Background: the left rocker of a small wheeled robot is sprung against the frame. This part is the frame's side of that suspension.

Datum: x outward from the flats of two frame posts, y rearward from midway between them, z up from the plane where the springs' upper seats bear.

- Posts: M8 threads at y ±45, z 17.5.
- Two springs push up at x 34, y -8 and y 170, each with 14 to 129 N. Their seats are 22 mm across with 7.7 × 3 mm pegs.
- A 20 mm rubber stop pad is bonded underneath at x 34, y 135. At full swing the rocker presses on it with up to 300 N.
- A damper hangs from an M6 shoulder screw at y -72, z 29. Its body is 15 mm across, centred at x 12, and runs down past z 0.
- A cover lies at z 45. A round shell of 255 mm inner radius is centred at x -121.5, y 0.
- 200 a year.

Springs push up and posts stand beside them, so an angle does the job: a leg against the posts and a roof over the springs. It is laser-cut from 3 mm S235 and bent once.

The roof is 50 mm wide. A spring at its hardest, 129 N, acts 31 mm from the leg. At the rear end about 55 mm of roof shares it, which gives roughly 48 MPa. The stop pad's 300 N spreads over about 80 mm and gives some 78 MPa. At full swing the rear spring is at its hardest too, and the two strips overlap: about 90 mm of roof then takes both, at some 99 MPa. Two 8 mm holes take the seats' pegs, so the springs cannot walk.

The roof starts at y -24, because the damper hangs down through the space ahead of it. There only the leg continues, with a 6.6 mm hole for the damper's screw.

The rear spring sits 125 mm beyond the last post, so the leg stands 43 mm high at that post and works as a beam: 129 N × 125 mm gives about 17 MPa, and the stop pad adds about 29. Both also twist the angle, since they act 32.5 mm beside the leg's middle: 429 N × 32.5 mm is 13.9 N m, and where the pad presses, leg and roof unfold to only 77 mm of 3 mm sheet. That gives about 60 MPa of shear, as hard on the steel as 105 MPa of tension, and S235 yields at 235. From y 65 it slopes down to 20 mm at the rear, as the bending moment falls. The roof's outer corners have a 10 mm radius, and the rear one clears the round shell.

The part in build123d (millimetres):

```python
"""Left spring rail. Its leg is screwed to two lower posts and carries the damper; its roof takes both springs and the rear stop pad.
The origin is on the floor in the robot's middle; the brief's datum lies at x 121.5, y 0, z 133 here, with the same axes."""

from build123d import *

SHEET = 3
PLATE_Z = 70
PLATE_TOP = PLATE_Z + SHEET
POST_X = 112
POST_Y = 45
POST_AF = 19
MID_DECK_Z = 228
ARM_X = 155.5
ARM_TAIL = 16
ARM_TOP = PLATE_TOP + ARM_TAIL
PIVOT_Z = 42
REAR_CASTOR_Y = 170
SPRING_L = 40
SPRING_YS = (-8, REAR_CASTOR_Y)
SEAT_FLANGE = (22, 2)
PEG_HOLE = (8, 4)
RAIL_X, RAIL_Z = POST_X + POST_AF / 2, ARM_TOP + SPRING_L + 2 * SEAT_FLANGE[1]  # an angle on the lower posts roofs the springs
RAIL_W, RAIL_TOP, RAIL_LEG = 50, 176, (7, 20)  # the leg's lower edge in front, and its upper edge at the rear, lie so far over the roof's underside
RAIL_YS = (-86, -24, 65, 185)  # front end, start of the roof, start of the leg's slope, rear end
DAMPER_Y = -72
DAMPER_L = 120
CLEARANCE = {3: 3.4, 4: 4.5, 5: 5.5, 6: 6.6, 8: 9}


def outline(*points):
    with BuildSketch() as sketch:
        with BuildLine():
            Polyline(*points, close=True)
        make_face()
    return sketch.sketch


def folded(thickness, *points):
    """The section of sheet along a middle line, bent at an inside radius of one thickness."""
    points = [Vector(p) for p in points]
    ways = [(b - a).normalized() for a, b in zip(points, points[1:])]
    turns = list(zip([ways[0], *ways], [*ways, ways[-1]]))
    across = [Vector(-(a + b).Y, (a + b).X) / (1 + a.dot(b)) * thickness / 2 for a, b in turns]
    with BuildSketch() as section:
        add(outline(*[p + n for p, n in zip(points, across)], *[p - n for p, n in zip(points, across)][::-1]))
        for point, n, (a, b) in list(zip(points, across, turns))[1:-1]:
            inward = n if a.cross(b).Z > 0 else -n
            fillet(section.vertices().sort_by_distance(point + inward)[0], thickness)
            fillet(section.vertices().sort_by_distance(point - inward)[0], 2 * thickness)
    return section.sketch


SIDES = (1, -1)


def holes(points, d):
    with Locations(*points):
        Circle(d / 2, mode=Mode.SUBTRACT)


LOWER_POST = MID_DECK_Z - PLATE_TOP
RAIL_SCREWS, DAMPER_TOP = [(side * POST_Y, PLATE_TOP + LOWER_POST / 2) for side in SIDES], (DAMPER_Y, PIVOT_Z + DAMPER_L)

(front, roof, slope, rear), x, z = RAIL_YS, RAIL_X + SHEET / 2, RAIL_Z + SHEET / 2
under, over = (RAIL_Z + edge for edge in RAIL_LEG)
with BuildPart() as rail:
    with BuildSketch(Plane.XZ):
        add(folded(SHEET, (x, RAIL_TOP), (x, z), (RAIL_X + RAIL_W, z)))
    extrude(amount=rear, both=True)
    with BuildSketch(Plane.YZ) as side:
        add(outline((roof, RAIL_Z), (rear, RAIL_Z), (rear, over), (slope, RAIL_TOP), (front, RAIL_TOP), (front, under), (roof, under)))
        fillet([v for v in side.vertices() if v.Y > under or v.X < roof], 5)
        holes(RAIL_SCREWS, CLEARANCE[8])
        holes([DAMPER_TOP], CLEARANCE[6])
    extrude(amount=RAIL_X + RAIL_W, mode=Mode.INTERSECT)
    fillet(rail.edges().filter_by(Axis.Z).group_by(Axis.X)[-1], 10)
    with Locations(*[(ARM_X, y) for y in SPRING_YS]):
        Hole(PEG_HOLE[0] / 2)

result = rail.part
```
